- Crosses the top frame of a generator canopy under the joint between two roof sheets, and carries their edges.
- It spans 1,356 mm between the flange edges of two side rails. Those flanges are 5 thick, and the sheets lie flat on rails and bow.
- The 2 mm sheets stand 4 mm apart, and the gap is filled with sealant from above. Each is held by M5 screws 20 mm from the joint's middle and 250 mm either side of the bow's mid-length. Their sealing washers are 14 mm across, and the screws reach 6 mm below the sheet.
- Nuts under the bow would be hard to reach once the roof is on.
- Sound linings hang from the sheets and leave 162 mm between them.
- Load: a fitter leaning over for the first coolant fill, 1 kN at mid-length.
- Three per set, 600 a year, outdoors.

The fitter's weight decides the section. On a span of 1,356 mm, 1 kN in the middle gives 1,000 x 1.356 / 4 = 339 N m. A flat strip 90 x 5 has a section modulus of 375 mm³ and would see 900 MPa. With its edges folded down to make a channel 36 deep, it has about 3,260 mm³ and sees about 105 MPa, under half of S235's yield.

The top is 90 wide. Its flat part reaches 34 mm either side of the joint, so the 14 mm washers, 20 mm out, clamp on flat metal, and the sealant has a floor. The channel leaves 36 mm to the lining on each side.

Four M5 holes are tapped straight into the 5 mm web, which gives six turns and needs no nuts. They are drilled and tapped after bending.

The blank is laser-cut and folded on the brake. Its ends are welded to the rails' flanges, and it is powder coated with the threads masked.

The model, in build123d:

```python
"""Roof bow."""

from build123d import *

WIDTH = 1500
SKIN = 2
BEND_RADIUS = {0.8: 1, 1.5: 1.5, 2: 2, 3: 3, 4: 5, 5: 6, 6: 8, 8: 10, 10: 12}  # inside, by thickness
SHEET_THREAD = 5
RAIL_FLANGE = 70
RAIL_EDGE = SKIN + RAIL_FLANGE
BEARER_T, BEARER_H, BEARER_W = 5, 36, 80
ROOF_PITCH = 250
ROOF_EDGE = 20
Y = Vector(0, 1, 0)
Z = Vector(0, 0, 1)
CUT = Mode.SUBTRACT


def about(size, middle=0):
    return middle - size / 2, middle + size / 2


def corners(pitch, middle=(0, 0)):
    return [(u, v) for u in about(pitch[0], middle[0]) for v in about(pitch[1], middle[1])]


def across(axis, at):
    """The plane square to X, Y or Z; its coordinates are the two other axes, in the order x, y, z."""
    return Plane.YZ.offset(at) if axis.X else Plane.XZ.offset(-at) if axis.Y else Plane.XY.offset(at)


def outline(plane, points):
    """A sketch through points (u, v) or (u, v, corner radius)."""
    with BuildSketch(plane) as sketch:
        with BuildLine():
            Polyline(*[p[:2] for p in points], close=True)
        make_face()
        for u, v, radius in (p for p in points if len(p) == 3):
            fillet(sketch.vertices().sort_by_distance((u, v, 0))[0], radius)
    return sketch.sketch


def prism(axis, span, points, mode=Mode.ADD):
    extrude(outline(across(axis, min(span)), points), abs(span[1] - span[0]), dir=axis, mode=mode)


def rounds(axis, span, d, places=((0, 0),), bore=0, mode=Mode.ADD):
    """Circles or rings, extruded along an axis."""
    with BuildSketch(across(axis, min(span))) as sketch:
        with Locations(*places):
            Circle(d / 2)
            if bore:
                Circle(bore / 2, mode=CUT)
    extrude(sketch.sketch, abs(span[1] - span[0]), dir=axis, mode=mode)


def holes(axis, span, d, places=((0, 0),)):
    rounds(axis, span, d, places, mode=CUT)


def fold(axis, span, path, t, radius=None):
    """Bent sheet along an axis. The path follows one face; the metal lies to its left, or to its right if t is negative."""
    points, radius = [Vector(*p) for p in path], radius or BEND_RADIUS[abs(t)]
    normals = [Z.cross((b - a).normalized()) for a, b in zip(points, points[1:])]
    face, back = [], []
    for point, before, after in zip(points, [normals[0], *normals], [*normals, normals[-1]]):
        behind, turning = point + (before + after) * (t / (1 + before.dot(after))), before.cross(after).Z * t
        radii = [(radius + abs(t),), (radius,)] if abs(turning) > 1e-6 else [(), ()]
        face.append((point.X, point.Y, *radii[turning < 0]))
        back.append((behind.X, behind.Y, *radii[turning > 0]))
    prism(axis, span, face + back[::-1])


def channel(axis, span, us, web, tips, t):
    """A folded U with its outside at us and web, and its legs ending at tips."""
    fold(axis, span, [(us[0], tips), (us[0], web), (us[1], web), (us[1], tips)], t if tips > web else -t)


with BuildPart() as bow:
    channel(Y, about(WIDTH - 2 * RAIL_EDGE), about(BEARER_W + 10), 0, -BEARER_H, BEARER_T)
    holes(Z, (-BEARER_T, 0), SHEET_THREAD, corners((2 * ROOF_EDGE, 2 * ROOF_PITCH)))

result = bow.part
```
